To throw off a pipette's tips, the thumb presses this part 12 mm down the side of the handle with up to 35 N, 16 to 24 mm from the handle's axis. Heights count from the lower end of two guide grooves in the handle's 16.6 mm wide PP-GF30 rail: they are 64.5 mm long, lie 8 to 9.5 mm from the axis and have floors 14.1 mm apart, the rail's back lies 10.9 mm from the axis and is bevelled over its last 1 mm to a width of 14.2 mm, and a pinion of module 0.5, 6 mm pitch diameter and 8 mm width sits 61 mm up, 13.6 mm from the axis, and must be driven on its outer side while it moves down half as far. The part covers a rod 14.2 mm wide (18.5 mm at its foot) that reaches 14.4 to 16.8 mm from the axis, and its thumb rest, about 80 mm up, clears a round hook socket of 11.8 mm radius; it meets steam at 121 °C and ethanol, and 20,000 are made a year.

This is a sliding cover with a rack inside, so I make it an open moulded shell with mostly 1.4 mm walls and a sloping thumb rest 1.8 mm thick.

Four lips run in the grooves. Each reaches 0.95 mm behind the rail's edge, so the shell snaps on from the side. PVDF is tough enough for that, slides on the filled PP and bears steam and ethanol. The lips' outer ends are 52.5 mm apart in grooves of 64.5 mm, so the groove ends stop the travel at 12 mm.

The rack's pitch line is 13.6 + 3 = 16.6 mm from the axis, nearly under the thumb. A press at the outer edge, 7.4 mm further out, adds only 35 × 7.4 / 44.5 = 6 N to the load on the lips. Seven teeth cover the 6 mm that the pinion rolls along the rack. With the whole load on the tip of one tooth, its root sees 35 × 1.03 / (8 × 1.19² / 6) = 19 MPa.

The model, in build123d:

```python
"""Pusher, in its place on the handle.

The handle's axis is z, and the pusher lies on its -x side. The grooves' lower end, from which the brief counts heights, is at z = 113.
"""

from functools import cache
from math import pi, radians, tan
from build123d import *

CUT, KEEP = Mode.SUBTRACT, Mode.INTERSECT
DRAFT = 0.6
EJECT = 6  # travel of the rod; the pusher goes twice as far
SEAM_Z = 179
FLANK_BACK = -8
HOOK_R = 11.8
WINDOW_Z = 149.5
PUSHER_Z, LIP_H, LIP_Y, GROOVE_Z, GROOVE_TOP = 106, 8, 7.35, 113, 177.5
MODULE = 0.5
PINION_TEETH = 12
PINION_W = 8
PINION_X = -13.6
PINION_Z = 174
PINION_R = MODULE * PINION_TEETH / 2


def turned(*points):
    """A solid of revolution through (radius, height) points."""
    with BuildPart() as solid:
        with BuildSketch(Plane.XZ):
            Polygon(*points, align=None)
        revolve()
    return solid.part


def disc(radius, z0, z1):
    return turned((0, z0), (radius, z0), (radius, z1), (0, z1))


def block(x, y, z):
    """A box between two limits on each axis; a single number stands for minus and plus."""
    spans = [sorted(v) if isinstance(v, tuple) else (-v, v) for v in (x, y, z)]
    return Solid.make_box(*(b - a for a, b in spans), Plane(tuple(a for a, _ in spans)))


def drafted(sketch, depth, plane=Plane.XY, angle=DRAFT, both=False):
    """A sketch raised from a plane, its walls leaning in by the draft."""
    with BuildPart() as solid:
        for face in sketch.faces():
            with BuildPart() as island:
                extrude(face, depth, dir=(0, 0, 1))
                draft([f for f in island.faces() if abs(f.normal_at().Z) < 0.5], Plane.XY, angle)
        if both:
            mirror(about=Plane.XY)
    return solid.part.moved(plane.location)


def oval(reach, half, full=1):
    """Control points of half an oval: an ellipse at fullness 0, squarer at 1."""
    side = [(0, half), ((0.55 + full / 4) * reach, half), ((1.325 - full / 8) * reach, (0.7 + full / 5) * half)]
    return [(x, -y) for x, y in side] + side[::-1]


@cache
def handle_form(rows, ruled=False):
    sections = []
    for z, front, back, half, full in rows:
        sides = oval(front, half, full), oval(-back, -half, full)
        sections.append(Wire([Edge.make_bezier(*[(x, y, z) for x, y in side]) for side in sides]))
    return Solid.make_loft(sections, ruled)


def rack(way, teeth):
    """Teeth on one side of the ejector pinion, pointing along way * x."""
    line = PINION_X - way * PINION_R
    flank = [(way * h, MODULE * (pi / 4 - 0.05) - h * tan(radians(20))) for h in (-1.4 * MODULE, 0.8 * MODULE)]
    with BuildPart() as row:
        with BuildSketch(Plane.XZ):
            with Locations([(line, PINION_Z + (k + 0.5) * pi * MODULE) for k in teeth]):
                Polygon(*flank, *[(x, -z) for x, z in flank[::-1]], align=None)
        extrude(amount=PINION_W / 2, both=True)
    return row.part


LIPS = [(side, z) for side in (-1, 1) for z in (GROOVE_Z + 2 * EJECT, GROOVE_TOP - LIP_H)]


def back_form(half, *rows, ruled=False):
    """Rows: height and reach to the pusher's side."""
    return handle_form(tuple((z, 5, back, half, 1) for z, back in rows), ruled)


def thumb_pad(lower):
    """All that lies under the pusher's sloping top."""
    with BuildPart() as under:
        with BuildSketch(Plane.XZ):
            with BuildLine():
                edge = ThreePointArc((-6, 196.9 - lower), (-16, 195.5 - lower), (-26, 193 - lower))
                Polyline(edge @ 1, (-26, 100), (-6, 100), edge @ 0)
            make_face()
        extrude(amount=14, both=True)
    return under.part


@cache
def pusher_room(wall=1.4):
    with BuildPart() as room:
        add(back_form(12 - wall, (PUSHER_Z - 1, 16.05 - wall), (185, 19.5 - wall), (191, 22 - wall), (198, 22 - wall), ruled=True))
        add(thumb_pad(wall + 0.4), mode=KEEP)
    return room.part


def back_plane(x):
    """Looks away from the body; its y is the height."""
    return Plane((x, 0, 0), x_dir=(0, -1, 0), z_dir=(-1, 0, 0))


def rail_groove(side, z):
    """Behind each of the pusher's lips, for the body's rail. The lower pair is a little wider"""
    with BuildSketch() as groove:
        Polygon(*[(x, side * y) for x, y in ((-9.3, 6.5), (-9.3, 8.5), (-10.05, 8.5), (-12.3, 6.5))][::side], align=None)
        if z < WINDOW_Z:
            offset(amount=0.1, kind=Kind.INTERSECTION)
    return drafted(groove.sketch, LIP_H + 0.4, Plane.XY.offset(z - 0.2))


rim, root = FLANK_BACK - 0.2, PINION_X - PINION_R - 1.25 * MODULE
bed = (PINION_Z - 3, PINION_Z + 9.5)
with BuildSketch() as pads:  # four lips
    with Locations([(side * (LIP_Y + 2.5), z + LIP_H / 2) for side, z in LIPS]):
        Rectangle(5, LIP_H - 0.04)
with BuildPart() as room:
    add(pusher_room())
    add(drafted(pads.sketch, 12, back_plane(FLANK_BACK), -DRAFT), mode=CUT)
    add(block((-22, root), PINION_W / 2, bed), mode=CUT)  # flat bed of the rack
    add(block((root, PINION_X), PINION_W / 2 + 0.5, bed))
with BuildPart() as pusher:
    add(back_form(12, (PUSHER_Z, 16.1), (SEAM_Z, 19.3)))
    add(back_form(12, (SEAM_Z, 19.3), (183, 19.6), (186, 20.7), (189, 22.9), (192, 24.2), (195, 24), (198, 23)))
    add(thumb_pad(0), mode=KEEP)
    add(room.part, mode=CUT)
    split(bisect_by=Plane.YZ.offset(rim), keep=Keep.BOTTOM)
    add([disc(HOOK_R + 0.25, 190, 200), *[rail_groove(*lip) for lip in LIPS]], mode=CUT)
    add(rack(1, range(-1, 6)))

result = pusher.part
```
